Needed 1,500 times a year, this part hangs a 150 mm wide punch holder from a press brake ram. Heights run from the punch shoulder, sides from mid width: the ram jaw takes 13 mm of thickness from 100 to 135 mm, with a front lip 9 mm high and 3 mm deep at 109.5; the tang below ends at 30; the body behind has 6 mm dowels at ±64, height 55, and M8 screws from behind at ±45, height 65. Through it pass M8 wedge screws at ±37.5, height 89.5, sliding at least 14 mm each way, and 12 mm pivot shanks at 0 and ±48, height 45; 8 mm springs sink 10 mm into its front at ±24, height 38; and at 0, height 65, a 15.95 mm post is pushed forward with 2.3 kN, its 21 mm flange stopping 6 mm from the back, under a 12 mm thick cam that dips 3 mm into the front within 13 mm of centre.

The jaw fixes 13 mm of thickness. The top is at 130 mm, 5 mm short of the jaw's end. The bottom is at 32 mm, which leaves 2 mm above the tang. The jaw groove is 10 mm wide and 3.5 mm deep, open at both sides so that a cutter can run straight through.

Slots of 38 × 9 mm give an M8 screw 29.9 mm of travel, and their round ends are the stops. For the post, a 21.5 mm bore goes in 6 mm from behind and a reamed 16 mm hole continues; its floor holds the flange. In front, a recess 34 × 18 mm and 3.5 mm deep clears the cam by 0.5 mm, and 3.5 mm of steel remains between the two. Pivot holes are 13 mm. The dowels slip into 6.03 mm holes, so the plate can come off.

It is milled from pre-hardened 42CrMo4 flat bar, ground on both faces and blackened.

CAD program (OpenSCAD, mm):

```openscad
// Mounting plate.

$fn = 96;

WIDTH = 150;
EDGE = 0.5;  // chamfer
TANG_T = 13;
TANG_H = 30;
BODY_SCREW_PITCH = 90;
BODY_SCREW_Y = 65;
BODY_SCREWS = [for (k = [-0.5, 0.5]) [k * BODY_SCREW_PITCH, BODY_SCREW_Y]];
DOWEL_PITCH = 128;
DOWEL_Y = 55;
DOWEL_D = 6;
DOWELS = [for (k = [-0.5, 0.5]) [k * DOWEL_PITCH, DOWEL_Y]];
DOWEL_SLIP_D = DOWEL_D + 0.03;
M8 = 8;
MOUNT_T = TANG_T;
MOUNT_BOTTOM = TANG_H + 2;
MOUNT_TOP = 130;
JAW_GROOVE_Y = 109.5;  // takes the lip of the ram's jaw
JAW_GROOVE_W = 10;
JAW_GROOVE_DEPTH = 3.5;
SLOT_PITCH = 75;
SLOT_Y = 89.5;
SLOT_L = 38;
SLOT_W = 9;
SLOTS = [[-SLOT_PITCH / 2, SLOT_Y], [SLOT_PITCH / 2, SLOT_Y]];
CAM_Y = 65;
PIVOT_PITCH = 48;
PIVOT_Y = 45;
PIVOTS = [for (k = [-1, 0, 1]) [k * PIVOT_PITCH, PIVOT_Y]];
PIVOT_HOLE_D = 13;
RETURN_Y = 38;
RETURN_SPRINGS = [for (k = [-0.5, 0.5]) [k * PIVOT_PITCH, RETURN_Y]];
RETURN_POCKET_D = 8.5;
RETURN_IN_MOUNT = 10;
SEAT_BORE_D = 21.5;
SEAT_BORE_DEPTH = 6;
SEAT_HOLE_D = 16;  // the reamed hole guides the post
SEAT_ROOT_R = 0.5;
CAM_RECESS_L = 34;  // in the mounting plate, clears the cam's toe
CAM_RECESS_W = 18;
CAM_RECESS_DEPTH = 3.5;
eps = 0.01;

// Slot of overall length l and width w, its sides widening by flare over the height h
module slot(l, w, h, flare = 0) {
    hull()
        for (s = [-1, 1])
            translate([s * (l - w) / 2, 0, 0])
                cylinder(h = h, r1 = w / 2, r2 = w / 2 + flare);
}

module blank() {
    height = MOUNT_TOP - MOUNT_BOTTOM;
    translate([-WIDTH / 2, MOUNT_BOTTOM, 0])
        hull() {
            cube([WIDTH, height, MOUNT_T - EDGE]);
            translate([EDGE, EDGE, 0])
                cube([WIDTH - 2 * EDGE, height - 2 * EDGE, MOUNT_T]);
        }
}

module holes(points, d) {
    for (p = points)
        translate([p[0], p[1], -eps])
            cylinder(h = MOUNT_T + 2 * eps, d = d);
}

// Its floor holds the cam seat's flange
module cam_seat() {
    r = SEAT_HOLE_D / 2;
    rotate_extrude()
        polygon([
            [0, -eps],
            [SEAT_BORE_D / 2, -eps],
            [SEAT_BORE_D / 2, SEAT_BORE_DEPTH],
            [r + SEAT_ROOT_R, SEAT_BORE_DEPTH],
            [r, SEAT_BORE_DEPTH + SEAT_ROOT_R],
            [r, MOUNT_T + eps],
            [0, MOUNT_T + eps]
        ]);
}

module plate() {
    difference() {
        blank();

        for (p = SLOTS)
            translate([p[0], p[1], 0]) {
                translate([0, 0, -eps])
                    slot(SLOT_L, SLOT_W, MOUNT_T + 2 * eps);
                translate([0, 0, MOUNT_T - EDGE])
                    slot(SLOT_L, SLOT_W, EDGE + eps, EDGE + eps);
            }

        translate([0, CAM_Y, MOUNT_T - CAM_RECESS_DEPTH])
            slot(CAM_RECESS_L, CAM_RECESS_W, CAM_RECESS_DEPTH + eps);

        translate([-WIDTH / 2 - eps, JAW_GROOVE_Y - JAW_GROOVE_W / 2, MOUNT_T - JAW_GROOVE_DEPTH])
            cube([WIDTH + 2 * eps, JAW_GROOVE_W, JAW_GROOVE_DEPTH + eps]);

        holes(DOWELS, DOWEL_SLIP_D);
        holes(PIVOTS, PIVOT_HOLE_D);
        holes(BODY_SCREWS, M8);

        for (p = RETURN_SPRINGS)
            translate([p[0], p[1], MOUNT_T - RETURN_IN_MOUNT])
                cylinder(h = RETURN_IN_MOUNT + eps, d = RETURN_POCKET_D);

        translate([0, CAM_Y, 0])
            cam_seat();
    }
}

plate();
```
